- Wheel body of a small robot buggy, between drive shaft and tyre. Datum: the wheel's middle plane, outward positive.
- Shaft: acetal, 5.45 mm across, 3.58 over two flats, end at −7.8. The wheel is pushed on by hand and must come off again.
- Tyre: rubber, two beads 47.6 mm across when free and 2.2 wide, outer sides at ±12.2. They should sit stretched by about 4 %.
- Inside the tyre: a sponge ring, 48 mm bore, 19 wide.
- Gearbox: a boss of 4 mm radius reaches −16.2; a pin cap at 12 mm radius reaches −14.2; bolt heads at 22 mm radius reach −14.4.
- Load: 1.2 N upward at the tread, torque 0.027 N m.
- Classroom use; it is the part pupils see most.
- Make 10,000 a year.

Pupils push this wheel on without tools, so the socket does the holding. It is 3.65 mm over the flats, with four crush ribs that narrow it to 3.38. The ribs give way to suit each shaft and press about 0.1 mm a side. The hollow above the socket is 3.3 mm over its flats at the socket's floor, so the core that forms it draws out between the ribs with 0.04 mm a side to spare. At 3.55 mm it would drag over them, and could leave as little as 0.015 mm a side. The torque puts 27 / 2.4 = 11 N on a pair of them.

The hub runs inward to −15.6, which leaves 0.6 mm to the gearbox's boss. The barrel stops at −13.5 and passes the bolt heads.

Each bead sits at 24.8 mm radius, 4 % over its free size, behind a lip of 26.3 mm. Between the beads the barrel dips, and two slides in the mould form that bed.

ABS gives a clean coloured face. Five spokes, about 2.2 mm thick from the dish to the barrel, join a dished centre to the barrel. A thin rib behind each ties it to the hub, which stiffens it without a thick section that would sink. The spoke's underside follows the face down to the ring that the spokes stand on, at 7.6 mm. With that ring at 5.7 mm, a spoke that reached down to it would grow to 3.8 mm where it meets the barrel, and the face would be likely to sink there; under a thin spoke, a gap would open over the ring that no core can reach. The tyre's seat begins at 8.2 mm and its bead at 10 mm, so the ring leaves the bead alone.

The part in build123d (millimetres):

```python
"""Rim."""

from math import cos, pi, radians, sin
from build123d import *

DOWN = (Align.CENTER, Align.CENTER, Align.MAX)
FINE_DRAFT = 0.6  # degrees, on the spokes' ribs and the hollow above the socket
WHEEL_Y = 53.6
RIM_W = 27
LIP_R, LIP_T = 26.3, 1.3
SEAT_R = 24.8
RIM_WALL = 1.4
WELL_R, WELL_Z = 21.5, 7.6  # the ring that the spokes stand on, where their underside arrives
SPOKES = 5
SPOKE_Z, SPOKE_T, SPOKE_TIP_Z, SPOKE_KNEE_R = 12.1, 2.2, 8.7, 17.5
SPOKE_ROOT_R, SPOKE_TIP_W, SPOKE_FILLET, SPOKE_CREASE = 10.6, 5.6, 2.8, 20
DIMPLE_R, DIMPLE_D = 13.3, 1.7
DISH_R, DISH_KNEE_Z, DISH_FLOOR_R, DISH_FLOOR_Z = 9.1, 6.9, 6.2, 3.5
CAP_R, CAP_Z = 4.65, 9.6
HUB_R, HUB_Z = 5, -15.6
RIB_T = 1.2
SOCKET_D, SOCKET_FLATS = 5.43, 3.65  # takes a TT gear motor's shaft
CRUSH_FLATS, CRUSH_PITCH, CRUSH_L = 3.38, 2.4, 6  # four crush ribs on the socket's flats
DRIVE_Y = 27.4
CASE_T = 18.8
SHAFT_OUT = 9


def polar(r, angle):
    return r * cos(angle), r * sin(angle)


def flatted(d, flats):
    """A circle with two flats, which face +y and -y."""
    with BuildSketch(mode=Mode.PRIVATE) as section:
        Circle(d / 2)
        Rectangle(d + 1, flats, mode=Mode.INTERSECT)
    return section.sketch


# Follows the face, so that the spokes don't thicken toward the barrel
SPOKE_UNDERSIDE = [(DISH_R + 1, SPOKE_Z - SPOKE_T), (SPOKE_KNEE_R, SPOKE_Z - SPOKE_T), (WELL_R, WELL_Z)]

half, bore = RIM_W / 2, SEAT_R - RIM_WALL
well, lip = WELL_R + RIM_WALL, half - LIP_T
with BuildSketch(Plane.XZ) as barrel:
    Polygon((WELL_R, WELL_Z), (WELL_R + 0.3, -3), (bore - 0.1, -8), (bore + 0.1, 0.5 - half), (bore + 0.6, -half), (LIP_R - 0.3, -half),
            (LIP_R, 0.3 - half), (LIP_R, -lip), (SEAT_R, 0.2 - lip), (SEAT_R, -7.6), (well + 0.3, -2.6), (well + 0.1, WELL_Z - 1), (SEAT_R, WELL_Z + 0.6),
            (SEAT_R, lip - 0.2), (LIP_R, lip), (LIP_R, half), (SEAT_R + 0.2, half), (SEAT_R - 0.3, half - 0.5),
            (bore + 0.1, half - 0.5), (bore - 0.1, WELL_Z + 1.7), (WELL_R + 0.2, WELL_Z + 0.9), align=None)
    fillet(barrel.vertices().group_by(Axis.Y)[-1], 0.3)
    fillet(barrel.vertices().filter_by_position(Axis.Y, half - 0.6, half - 0.4), 0.6)
with BuildSketch(Plane.XZ) as hub:
    Polygon((0, HUB_Z), (HUB_R - 0.8, HUB_Z), (HUB_R - 0.3, HUB_Z + 0.5), (HUB_R, DISH_FLOOR_Z - 1.6), (DISH_FLOOR_R + 1.1, DISH_FLOOR_Z - 1.6),
            SPOKE_UNDERSIDE[0], (DISH_R + 0.6, SPOKE_Z - 0.5), (DISH_R, SPOKE_Z), (DISH_R - 1.1, DISH_KNEE_Z), (DISH_FLOOR_R, DISH_FLOOR_Z),
            (CAP_R + 0.15, DISH_FLOOR_Z), (CAP_R, CAP_Z), (0, CAP_Z), align=None)
    fillet([v for v in hub.vertices() if abs(v.X - CAP_R) < 0.01], 0.5)
    fillet([v for v in hub.vertices() if abs(v.Y - DISH_KNEE_Z) < 0.01], 12)
with BuildSketch(Plane.XZ) as dome:
    with BuildLine():
        Line((DISH_R, SPOKE_Z), (SPOKE_KNEE_R, SPOKE_Z))
        TangentArc((SPOKE_KNEE_R, SPOKE_Z), (bore + 0.4, SPOKE_TIP_Z), tangent=polar(1, -radians(SPOKE_CREASE)))
        Polyline((bore + 0.4, SPOKE_TIP_Z), (bore + 0.4, WELL_Z + 1), *SPOKE_UNDERSIDE[::-1], (DISH_R, SPOKE_Z))
    make_face()
with BuildSketch(Plane.XY.offset(WELL_Z - 1)) as star:
    tip = Vector(SEAT_R + 1, SPOKE_TIP_W / 2)
    corners = [Vector(tip.X, -tip.Y), tip, Vector(polar(SPOKE_ROOT_R + 0.6, pi / SPOKES))]
    Polygon(*[c.rotate(Axis.Z, k * 360 / SPOKES) for k in range(SPOKES) for c in corners], align=None)
    fillet([v for v in star.vertices() if Vector(v.X, v.Y).length < SPOKE_KNEE_R], SPOKE_FILLET)
with BuildPart() as spokes:
    revolve(dome.sketch, Axis.Z)
    extrude(star.sketch, amount=RIM_W / 2, taper=2, mode=Mode.INTERSECT)
with BuildPart() as rib:  # behind each spoke
    with BuildSketch(Plane.XZ):
        Polygon((HUB_R - 0.6, -4), (WELL_R + 0.8, 0), (WELL_R + 0.8, WELL_Z + 0.6), (SPOKE_KNEE_R, SPOKE_Z - 1.5), (DISH_R + 0.6, SPOKE_Z - 1.5),
                (DISH_FLOOR_R + 0.8, DISH_FLOOR_Z - 0.8), (HUB_R - 0.6, DISH_FLOOR_Z - 0.8), align=None)
    extrude(amount=RIB_T, both=True)
    with BuildSketch(Plane.XY.offset(SPOKE_Z)):
        Rectangle(3 * LIP_R, RIB_T + 0.1)
    extrude(amount=-SPOKE_Z - 5, taper=FINE_DRAFT, mode=Mode.INTERSECT)
with BuildPart() as rim:
    revolve(barrel.sketch, Axis.Z)
    revolve(hub.sketch, Axis.Z)
    add(spokes.part)
    with PolarLocations(0, SPOKES):
        add(rib.part)
    with PolarLocations(DIMPLE_R, SPOKES):
        with Locations((0, 0, SPOKE_Z)):
            Cone(DIMPLE_D / 4, DIMPLE_D / 2, 0.5, align=DOWN, mode=Mode.SUBTRACT)
    floor = DRIVE_Y + CASE_T / 2 + SHAFT_OUT - WHEEL_Y  # the shaft's end stops here
    extrude(Plane.XY.offset(HUB_Z) * flatted(SOCKET_D, SOCKET_FLATS), amount=floor - HUB_Z, mode=Mode.SUBTRACT)
    with BuildSketch(Plane.XY.offset(floor)):
        with GridLocations(CRUSH_PITCH, CRUSH_FLATS + 1, 2, 2):
            RegularPolygon(0.5, 4)
    extrude(amount=-CRUSH_L)
    extrude(Plane.XY.offset(HUB_Z) * flatted(SOCKET_D + 1, SOCKET_FLATS + 1), amount=0.5, taper=45, mode=Mode.SUBTRACT)
    # The hollow's core draws out between the crush ribs
    extrude(Plane.XY.offset(floor) * flatted(SOCKET_D - 0.9, CRUSH_FLATS - 0.08), amount=CAP_Z - 2 - floor, taper=FINE_DRAFT, mode=Mode.SUBTRACT)

result = rim.part
```
